The negative lead of a four-cell toy battery starts at this piece. It sits against the wall of an outer cell bay, facing the flat end of an AA cell. Distances are from the inner face of the bay's floor, on the cell's centre line.

The cell's axis lies 7.6 mm from the floor. A coil spring, 3.8 mm inside and pressing with about 6 N, stands between piece and cell and must stay on the piece when the cell is out. The floor is 1.5 mm thick and has a slot of 3.6 x 0.8 mm at the wall. Behind the floor a wire, 1.1 mm over its insulation, is soldered on. The battery's cover has ribs that end 11.7 mm from the floor.

It carries 0.6 A in use and 2 A at worst, indoors, and is touched when cells are changed. Yearly need: 100,000.

One flat strip can hold the spring, pass the floor and take the wire. Stamping makes it in a single die from 0.5 mm DC01 steel, nickel plated for contact and soldering.

The plate is 6.2 mm wide and 11.4 mm tall, which leaves 0.3 mm to the cover's ribs. On the cell's axis a collar is drawn up 0.9 mm high and 3.6 mm across. The spring's inside is 3.8 mm, but such springs vary by 0.1 mm or so, and the collar must enter even one of 3.7 mm. Once the end coil is on, a punch swages the collar out until it grips, at about 3.85 mm in a spring of 3.8 mm, and the spring stays on when the cell is out. The model shows the collar swaged.

At the plate's floor end a 3 mm lug goes through the slot and is bent over behind the floor at a radius of 0.5 mm. This locks the plate in place and puts the solder point outside the bay. A 1.2 mm eye in the bent part takes the bare end of the wire. The lug lies only 0.05 mm off the floor, so the end goes in about 0.5 mm and can't be hooked through: the eye places the wire, which must be held until the solder sets. About 0.9 mm of metal remains between the eye and the lug's end.

The model, in CadQuery:

```python
"""Spring terminal. y = 0 is the inner face of the bay's floor, with the bay toward -y and the cell on the plate's -z side.
CELL_Z, BOX_FLOOR and BOX_H are measured from the battery box's open mouth."""

import math
import cadquery as cq

CELL_Z = 9.8
BOX_H = 18.9
BOX_FLOOR = BOX_H - 1.5
CONTACT_T, CONTACT_H, CONTACT_W, LUG_W, LUG_L = 0.5, 11.4, 6.2, 3, 5.5
CONTACT_R, LUG_R, LUG_ROOT_R, EYE_D, EYE_Y = 1, 0.7, 0.3, 1.2, 4
LUG_BEND_Y = BOX_H - BOX_FLOOR + 0.05
SPRING_D = 4.8
SPRING_WIRE = 0.5
POLE_Y, POLE_H = CELL_Z - BOX_FLOOR, 0.9
COLLAR_D = SPRING_D - 2 * SPRING_WIRE + 0.05  # it is swaged into the spring's end coil

LUG_START = LUG_BEND_Y - CONTACT_T
LUG_ARC = math.pi / 2 * 1.5 * CONTACT_T
EYE_Z = LUG_START + LUG_ARC - EYE_Y - CONTACT_T  # once the lug is bent

tip_l = LUG_L - LUG_START - LUG_ARC

plate = (
    cq.Workplane("XY", origin=(0, -CONTACT_H / 2, 0))
    .rect(CONTACT_W, CONTACT_H)
    .extrude(CONTACT_T)
    .edges("|Z")
    .fillet(CONTACT_R)
)

lug = (
    cq.Workplane("YZ")
    .moveTo(0, 0)
    .lineTo(LUG_START, 0)
    .tangentArcPoint((LUG_BEND_Y, -CONTACT_T), relative=False)
    .lineTo(LUG_BEND_Y, -CONTACT_T - tip_l)
    .lineTo(LUG_BEND_Y + CONTACT_T, -CONTACT_T - tip_l)
    .lineTo(LUG_BEND_Y + CONTACT_T, -CONTACT_T)
    .tangentArcPoint((LUG_START, CONTACT_T), relative=False)
    .lineTo(0, CONTACT_T)
    .close()
    .extrude(LUG_W / 2, both=True)
    .faces("<Z")
    .edges("|Y")
    .fillet(LUG_R)
)
eye = cq.Workplane("XZ", origin=(0, LUG_BEND_Y, EYE_Z)).circle(EYE_D / 2).extrude(-CONTACT_T)

lug_root = cq.selectors.BoxSelector(
    (-LUG_W / 2 - 0.1, -0.1, -0.1), (LUG_W / 2 + 0.1, 0.1, CONTACT_T + 0.1)
)
bent = plate.union(lug.cut(eye)).edges("|Z").edges(lug_root).fillet(LUG_ROOT_R)

pole = cq.Workplane("XY", origin=(0, POLE_Y, -POLE_H))
collar = pole.circle(COLLAR_D / 2).extrude(POLE_H)
bore = pole.circle((COLLAR_D - CONTACT_T) / 2).extrude(POLE_H + CONTACT_T)

result = bent.union(collar).cut(bore)
```
